An electric aircraft's nose motor looks out through a round mouth in soft moulded foam. This part finishes that mouth and protects its edge from knocks.

All sizes in mm, measured from the foam's front face, on the motor's axis:

- The foam face is 64 across; its mouth is Ø56 and 14 deep, then widens.
- The motor's can and bell, Ø50, turn inside at up to 9,000 rpm and project 6.5 ahead of the face. They must never touch.
- A spinner plate, Ø50, turns 14.5 ahead of the face.
- Cooling air enters round the motor.
- The part carries no thrust, only handling loads.
- Outdoor use, sun and drizzle.
- 400 a year.

The foam needs a hard lip, and the motor needs clearance. A flange 63 mm across and 3 mm thick covers the foam's face to within 0.5 mm of its edge, and stays 11.5 mm behind the spinner plate. A 6 mm spigot fills the Ø56 mouth and centres the ring for gluing.

The bore is 53 mm, which leaves 1.5 mm all round the turning can and 1.5 mm of wall in the spigot.

Every surface is round about one axis, so I turn the ring from ABS tube. At 400 a year that needs no mould, and tube wastes less than solid bar. A 1.5 mm chamfer takes the sharp edge off the front, and one of 0.5 mm leads the spigot into the foam.

The model, in build123d:

```python
"""Nose ring."""

from build123d import *

NOSE_BORE = 56
RING_D, RING_BORE, RING_T, RING_SPIGOT, RING_CHAMFER = 63, 53, 3, 6, 1.5

with BuildPart() as part:
    Cylinder(RING_D / 2, RING_T, align=(Align.CENTER, Align.CENTER, Align.MIN))
    chamfer(part.edges().sort_by(Axis.Z)[-1], RING_CHAMFER)
    Cylinder(NOSE_BORE / 2, RING_SPIGOT, align=(Align.CENTER, Align.CENTER, Align.MAX))
    chamfer(part.edges().sort_by(Axis.Z)[0], 0.5)
    Hole(RING_BORE / 2)

result = part.part
```
